When power fails, a brake on a robot's lift motor must hold the load, and this hub links the brake's disc to the motor's 14 mm shaft, which has a 5 mm key standing 9 mm from its axis. The hub's upper end bears on a belt pulley and keeps it up on the shaft; measured down from there, the shaft ends at 12.6 mm, the disc lies from 9.6 to 13.6 mm and has a square hole of 19.06 mm, and the brake's body surrounds the hub from 3.6 to 17.6 mm with a 26 mm bore. The disc must slide freely along the hub, the brake gives 0.62 N m, the shaft runs at up to 5,500 rpm, and a year's need is 1,000.

C45 bar is turned to 24 mm, which leaves 1 mm all round inside the brake. The hub is 14 mm long, so it reaches past the disc's lower face. Its lower 7 mm are milled to a 19 mm square, on which the disc slides with 0.03 mm of play on each side.

The keyway reaches 9.3 mm from the axis. Under a flat of the square only 0.2 mm of metal would remain, so the square is turned by 45° and a corner lies over the keyway. The thinnest place, beside the keyway's corner, is then about 1.2 mm.

The upper 7 mm stay round and take two M4 set screws, one at 90° to the key and one opposite it. They hold the hub, and with it the pulley, in place along the shaft. Set screws 5 mm long end flush with the hub's surface.

The part in CadQuery (millimetres):

```python
"""Brake hub. z = 0 is its lower end; the upper end, which bears on the pulley, is at z = 14."""

import math
import cadquery as cq

LEAD_IN = 0.5
SERVO_200_SHAFT = 14
KEY_SIDE = 5
KEYWAY_TOP = 9.3
BRAKE_HUB_D, BRAKE_HUB_AF, BRAKE_HUB_ROUND, BRAKE_HUB_L = 24, 19, 7, 14
SET_SCREW_D = 4

BRAKE_HUB_SQUARE = BRAKE_HUB_L - BRAKE_HUB_ROUND
SET_SCREW_Z = BRAKE_HUB_L - BRAKE_HUB_ROUND / 2
SET_SCREW_DEPTH = (BRAKE_HUB_D - SERVO_200_SHAFT) / 2 + 1

hub = (
    cq.Workplane("XY")
    .circle(BRAKE_HUB_D / 2)
    .circle(SERVO_200_SHAFT / 2)
    .extrude(BRAKE_HUB_L)
    .edges("%CIRCLE")
    .chamfer(LEAD_IN)
)

# The square has its corners on the x and y axes
around_square = (
    cq.Workplane("XY")
    .circle(BRAKE_HUB_D)
    .polygon(4, BRAKE_HUB_AF * math.sqrt(2))
    .extrude(BRAKE_HUB_SQUARE)
)

keyway = cq.Workplane("XY").box(KEYWAY_TOP, KEY_SIDE, BRAKE_HUB_L, centered=(False, True, False))

# Set screws at 90 and 180 degrees, from the outside into the bore
screw_90 = (
    cq.Workplane("XZ", origin=(0, BRAKE_HUB_D / 2, SET_SCREW_Z))
    .circle(SET_SCREW_D / 2)
    .extrude(SET_SCREW_DEPTH)
)
screw_180 = (
    cq.Workplane("YZ", origin=(-BRAKE_HUB_D / 2, 0, SET_SCREW_Z))
    .circle(SET_SCREW_D / 2)
    .extrude(SET_SCREW_DEPTH)
)

result = hub.cut(around_square).cut(keyway).cut(screw_90).cut(screw_180)
```
